A bait boat used at night has a lamp on its foredeck, in a bullet-shaped hood that is open ahead. This part closes the hood's mouth and holds the light source. Depths are measured back from the hood's mouth, on its axis.

- Hood: a seat 17.3 mm across and 2 mm deep, ending on a ledge whose inner diameter is 15.8 mm. Behind it the room is at least 13 mm across down to 11 mm.
- Light source: a standard 5 mm LED, 8.6 mm tall with a 5.8 mm flange 1 mm thick. It comes from behind and must point straight ahead.
- Spray, rain, sun, and knocks against the bank.
- The joint to the hood must keep water out.
- 30,000 a year.

Lens and lamp holder are one piece, so the LED is aligned by the moulding and not by the person who fits it. Clear polycarbonate passes the light and survives knocks that would crack a more brittle clear plastic. It must be a UV-stabilised grade, as the plain one yellows and turns brittle in the sun.

The disc is 17.2 mm across, an easy fit in the 17.3 mm seat with room for glue, and it rests on the ledge. Its front swells 1.2 mm beyond the mouth at the middle, so water runs off.

A sleeve runs back to 9.9 mm. Its bore opens from 5.04 mm at the lens to 5.2 mm at the end, so the LED slides in and ends up centred. With the LED's flange against the sleeve's end, its tip stops 0.3 mm short of the lens.

A flat on the rim, 8.1 mm from the axis, carries the gate's mark. It still reaches past the ledge's 7.9 mm inner radius, and glue fills the gap.

The part in CadQuery (millimetres):

```python
"""Lamp lens. The origin lies on the hood's axis, at its mouth; z points ahead, so depths are negative, and y points down."""

import math

import cadquery as cq

THIN = 2  # small mouldings
LENS_D, LENS_DEPTH = 17.2, 9.9
LENS_FLAT = 8.1  # from the axis: a flat under the rim gives the gate's vestige room, and the glue fills it

# the dome's sphere is centred on the axis and rises 1.6 from the rim
dome_r = ((LENS_D / 2) ** 2 + 1.6**2) / (2 * 1.6)
dome_mid = (LENS_D / 4, 1.2 - dome_r + math.sqrt(dome_r**2 - (LENS_D / 4) ** 2))

lens = (
    cq.Workplane("XZ")
    .moveTo(0, 1.2)
    .lineTo(0, -THIN)
    .lineTo(2.52, -THIN)  # the sleeve takes a 5 mm LED
    .lineTo(2.6, -LENS_DEPTH)
    .lineTo(4, -LENS_DEPTH)
    .lineTo(4.15, -THIN)
    .lineTo(LENS_D / 2, -THIN)
    .lineTo(LENS_D / 2, -0.4)
    .threePointArc(dome_mid, (0, 1.2))
    .close()
    .revolve(360, (0, 0, 0), (0, 1, 0))
    .cut(
        cq.Workplane("XY")
        .box(2 * LENS_D, LENS_D, 4 * LENS_DEPTH, centered=(True, False, True))
        .translate((0, LENS_FLAT, 0))
    )
)

result = lens
```
